A plate gripper turns about a vertical hollow shaft, and your gear drives it. The motor's pinion has 18 teeth of module 1, each thinned by 0.03 mm, and its axis is 24 mm from the shaft's.

Heights count from the top of the upper ball bearing, which is level with the fixed housing around it. The bearing's inner ring is 17 mm inside and 19.9 mm outside. The shaft is 17 mm thick and ends 15 mm up, with a 2.05 mm cross hole at 11.5 mm for a locking point. The pinion's teeth run from 2 to 12 mm, and a fixed plate closes the space at 19 mm.

Peak torque at the wrist is 1.2 N m, both ways. The plate hangs 115 mm from the axis and shouldn't have more than 0.6 mm of play there. We build 400 a year.

A 24 mm centre distance with 18 teeth of module 1 leaves 30 teeth for this gear. Play decides the tooth cut. Thinning these teeth by 0.03 mm too gives 0.06 mm at a radius of 15 mm, so 0.46 mm at the plate. An ordinary 0.1 mm a wheel would give 1.5 mm.

Peak tooth force is 1.2 / 0.015 = 80 N. The 7 mm face meets the pinion over 6 mm, which makes about 37 MPa, easy for brass. C360 turns, hobs and taps cleanly.

A 1 mm boss, 19.5 mm across, stands on the bearing's inner ring only and lifts the teeth off the fixed housing. The hub above is 25 mm across and 7 mm long. It clears the pinion's tips by 1.5 mm and leaves 4 mm of wall for an M3 screw. The screw's 2 mm point in the shaft's hole can carry the peak, 141 N, but only a tight screw takes up the hole's 0.05 mm play.

The part in CadQuery (millimetres):

```python
"""Wrist gear. z = 0 is the underside of the teeth, 1 mm above the top of the upper bearing; z points up."""

import math
import cadquery as cq

MODULE = 1
FINE_BACKLASH = 0.03
WRIST_BEARING, WRIST_TEETH, WRIST_GEAR = (17, 26, 5, 19.9), 30, (7, 25, 7)  # 6803; the gear's width, hub and its length


def gear(module, teeth, backlash):
    """Involute teeth of 20 degrees, the first on +x."""
    pitch, tip, root = module * teeth / 2, module * (teeth / 2 + 1), module * (teeth / 2 - 1.25)
    base = pitch * math.cos(math.radians(20))
    involute = lambda r: math.tan(a := math.acos(base / r)) - a
    half = lambda r: (math.pi - 2 * backlash) / (2 * teeth) + involute(pitch) - involute(max(r, base))
    spot = lambda r, a: (r * math.cos(a), r * math.sin(a))
    start, step = max(base, root + 0.45 * module), 2 * math.pi / teeth
    middle = (start + tip) / 2
    foot = half(start) + 0.2 * module / root
    sketch = cq.Workplane("XY").moveTo(*spot(root, foot - step))
    for k in range(teeth):
        a = step * k
        sketch = (
            sketch.lineTo(*spot(root, a - foot))
            .lineTo(*spot(start, a - half(start)))
            .threePointArc(spot(middle, a - half(middle)), spot(tip, a - half(tip)))
            .threePointArc(spot(tip, a), spot(tip, a + half(tip)))
            .threePointArc(spot(middle, a + half(middle)), spot(start, a + half(start)))
            .lineTo(*spot(root, a + foot))
        )
    return sketch.close()


module = MODULE
teeth = WRIST_TEETH
backlash = FINE_BACKLASH
wide = WRIST_GEAR[0]
hub = WRIST_GEAR[1:]
bore = WRIST_BEARING[0] + 0.02
screw = 3
boss = WRIST_BEARING[3] - 0.4

wheel = (
    gear(module, teeth, backlash)
    .extrude(wide)
    .union(cq.Workplane("XY", origin=(0, 0, wide)).circle(hub[0] / 2).extrude(hub[1]))
    .union(cq.Workplane("XY").circle(boss / 2).extrude(-1))
    .faces(">Z")
    .workplane(origin=(0, 0, 0))
    .hole(bore)
)
wheel = wheel.cut(
    cq.Workplane("YZ", origin=(0, 0, wide + hub[1] / 2)).circle(screw / 2).extrude(hub[0])
)

result = wheel
```
